End cover for a large spindle bearing, eight a year.

It closes a barrel 488 across, with eight M16 threads on a 440 circle. The taper bearing's outer ring, 400 outside and 344 inside at its end, stands 5 proud of the barrel, and a 1 mm shim lies between barrel and cover. The cover must press on that ring, which pushes out with about 100 kN.

It also holds a shaft seal, 330 outside and 18 wide, concentric with the bearing. The spindle's sleeve is 290 across, and the next turning part begins 67 beyond the bearing ring.

Grease has to get in between seal and rollers, through a fitting with an M10 × 1 thread 8 long. The spindle carries preheated work, so it runs warm.

The seal must run true to the bearing, so each cover is set true with a dial gauge at fitting, as the last paragraph tells. A 400 mm recess, 4 deep, takes what stands out past the shim, and its floor presses on the ring. The 330 seal bore is cut in the same clamping, square to that floor.

For that, four 9 mm holes between the screws hold the blank down on the table, leaving its whole middle free. The blank is 40 mm S355 plate, ground to 39.

That thickness holds the 4 mm recess, the 18 mm seal and 17 mm between them. A 9 mm grease passage runs in radially through this space, 12.5 from the inner face, and starts in an M10 × 1 thread. It lies midway between two screws.

The 100 kN is 12.5 kN for each M16 screw. The cover ends 35 beyond the bearing ring, well short of the turning part.

The recess is too shallow to centre the cover, and a deeper one would no longer press on the ring, which stands only 4 past the shim. The bearing is a 32052 X, whose outer ring is rounded over at least 4 mm at its corner, so none of its 400 mm cylinder reaches into the 4 mm recess. Left to itself, the cover can settle some tenths off centre, up to the 0.75 that the 17.5 mm screw holes allow. Each cover is therefore set at fitting, before its seal goes in and the next turning part goes on: with the screws lightly nipped, it is tapped over until a dial gauge carried round by the spindle varies by less than 0.2 in the seal bore, which is 0.1 off centre. Then the screws are tightened, and the gauge is read once more.

The model, in FreeCAD:

```python
"""Bearing gland."""

import math
import FreeCAD as App
import Part
from FreeCAD import Vector

X = Vector(1, 0, 0)
CLEAR = {3: 3.2, 4: 4.5, 5: 5.5, 6: 6.6, 8: 9, 10: 11, 12: 13.5, 16: 17.5, 20: 22, 24: 26}  # ISO 273
NIPPLE = (10, 1, 5.5, 11)
FITTING = (8, 13, 18)
LEAD_IN = 1
FACING = 1  # what grinding takes off the two sides of rolled bar or plate
BEARING_D = 400
BARREL_D = 488
CUP_PROUD = 5
SHIM_T = 1  # shims under the glands set the bearings: 0.4 to 1.5, chosen at fitting
GLAND_T, GLAND_CIRCLE, GLAND_SCREWS, SEAL_D, SEAL_W = 40 - FACING, 440, 8, 330, 18  # DIN 3760 seal


def polar(radius, angle):
    return radius * math.cos(math.radians(angle)), radius * math.sin(math.radians(angle))


def circle_of(d, count):
    """Evenly spaced points, half a step off the x axis."""
    return [polar(d / 2, 180 / count + 360 * k / count) for k in range(count)]


def ring(outside, bore, height):
    return Part.makeCylinder(outside / 2, height).cut(Part.makeCylinder(bore / 2, height))


def holes(d, points, depth):
    """Cylinders to cut upright holes, from the underside up."""
    return [Part.makeCylinder(d / 2, depth, Vector(x, y, 0)) for x, y in points]


SEAT_CLAMPS = circle_of(GLAND_CIRCLE, 4)  # screws hold a gland down here while it is bored; the shim shuts these holes
GLAND_RECESS = CUP_PROUD - SHIM_T  # too shallow to centre the gland on the cup's rounded corner: the seal bore is set true with a dial gauge at fitting
GLAND_FEED_AT = (GLAND_RECESS + GLAND_T - SEAL_W) / 2

gland = ring(BARREL_D, SEAL_D, GLAND_T)
gland = gland.cut(Part.makeCylinder(BEARING_D / 2, GLAND_RECESS))

# lead-ins at the mouth of the recess and at the top of the seal bore
mouths = [(BEARING_D / 2, 0), (SEAL_D / 2, GLAND_T)]
edges = [
    e
    for e in gland.Edges
    if isinstance(e.Curve, Part.Circle)
    and any(abs(e.Curve.Radius - r) < 1e-4 and abs(e.Curve.Center.z - z) < 1e-4 for r, z in mouths)
]
gland = gland.makeChamfer(LEAD_IN, edges)

gland = gland.cut(holes(CLEAR[8], SEAT_CLAMPS, GLAND_T))
gland = gland.cut(holes(CLEAR[16], circle_of(GLAND_CIRCLE, GLAND_SCREWS), GLAND_T))

# grease feed: the nipple's thread from outside, then a drilling on into the bore
thread_end = Vector(BARREL_D / 2 - 2 * FITTING[0], 0, GLAND_FEED_AT)
gland = gland.cut(Part.makeCylinder(NIPPLE[0] / 2, 4 * FITTING[0], thread_end, X))
gland = gland.cut(Part.makeCylinder((NIPPLE[0] - NIPPLE[1]) / 2, BARREL_D / 2, Vector(0, 0, GLAND_FEED_AT), X))

result = gland
Part.show(result)
```
